A slotted profile, 80 x 40 mm, stands upright on a 5 mm deck and carries a robot's console. Two bolts in its end hold it down. We want a piece at the foot of each wide face, to stiffen the joint and to hold it if an end bolt slackens.

Datum: the wide face's middle, at deck level. The face has two upright slots, 20 mm to each side, that take M5 slot nuts at any height. The deck has M5 threads 27 mm out from the face, also 20 mm to each side. On one side a battery opening begins 39 mm from the face; cable grommets begin 54 mm to each side of the middle.

Allow 400 N of upward pull along the face. Dry indoor air; 300 a year.

A single fold in 3 mm S235 gives the angle, laser cut and zinc plated. Steel keeps the foot thin enough for short screws.

It is 70 mm wide, so it takes both slots and stays inside the grommets. The foot is 38 mm long and ends 1 mm short of the battery opening. The upright rises 56.5 mm, with its two holes 39.5 mm above the deck, clear of the bend and with room for a key above the foot's screws.

The pull bends the foot between the upright and the deck screws, over 25.5 mm. At the row of holes 59 mm of width remain: 400 x 25.5 / (59 x 3² / 6) = 115 MPa, about half of the yield. The 5.5 mm holes let the angle settle against both faces before the screws are tightened.

The part in FreeCAD (millimetres):

```python
"""Column bracket. x runs out from the column's face; z = 0 is the middle of the foot's thickness, 1.5 above the deck."""

import math

import FreeCAD as App
import Part
from FreeCAD import Vector

CLEAR = {2.2: 2.5, 3: 3.4, 4: 4.5, 5: 5.5, 6: 6.6, 8: 9}  # clearance holes


def pair(x, y=0):
    return [(x, y), (-x, y)]


COLUMN_CORES = pair(20)
BRACKET_T, BRACKET_W, BRACKET_FOOT, BRACKET_H, BRACKET_FOOT_HOLE, BRACKET_HOLE = 3, 70, 38, 55, 27, 38


def moved_by(places, at):
    return [(x + at[0], y + at[1]) for x, y in places]


def rounds(d, z0, z1, at=((0, 0),), frame=App.Placement()):
    """Bosses or holes from z0 to z1."""
    cylinders = []
    for x, y in at:
        cylinder = Part.makeCylinder(d / 2, z1 - z0)
        cylinder.Placement = frame * App.Placement(Vector(x, y, z0), App.Rotation())
        cylinders.append(cylinder)
    return cylinders


def folded(line, t, width):
    """An L-shaped strip whose middle follows line (x, z), bent with an inner radius of one thickness."""
    (x, top), (_, z), (end, _) = line
    y = -width / 2
    inner, outer = t, 2 * t
    cx, cz = x + 1.5 * t, z + 1.5 * t  # centre of the bend

    def bend(r):
        c = r * math.cos(math.radians(45))
        return Vector(cx - r, y, cz), Vector(cx - c, y, cz - c), Vector(cx, y, cz - r)

    o1, o2, o3 = bend(outer)
    i1, i2, i3 = bend(inner)
    top_out, top_in = Vector(x - t / 2, y, top), Vector(x + t / 2, y, top)
    end_out, end_in = Vector(end, y, z - t / 2), Vector(end, y, z + t / 2)
    section = Part.Wire([
        Part.LineSegment(top_out, o1).toShape(),
        Part.Arc(o1, o2, o3).toShape(),
        Part.LineSegment(o3, end_out).toShape(),
        Part.LineSegment(end_out, end_in).toShape(),
        Part.LineSegment(end_in, i3).toShape(),
        Part.Arc(i3, i2, i1).toShape(),
        Part.LineSegment(i1, top_in).toShape(),
        Part.LineSegment(top_in, top_out).toShape(),
    ])
    return Part.Face(section).extrude(Vector(0, width, 0))


SIDEWAYS = App.Placement(Vector(0, 0, 0), App.Rotation(Vector(1, 1, 1), 120))  # x along y, y along z, z along x
BRACKET_LINE = [(BRACKET_T / 2, BRACKET_H), (BRACKET_T / 2, 0), (BRACKET_FOOT, 0)]

bracket = folded(BRACKET_LINE, BRACKET_T, BRACKET_W)
holes = rounds(CLEAR[5], -BRACKET_T, BRACKET_T, [(BRACKET_FOOT_HOLE, x) for x, _ in COLUMN_CORES])
holes += rounds(CLEAR[5], -1, BRACKET_T + 1, moved_by(COLUMN_CORES, (0, BRACKET_HOLE)), SIDEWAYS)
for hole in holes:
    bracket = bracket.cut(hole)

result = bracket
Part.show(result)
```
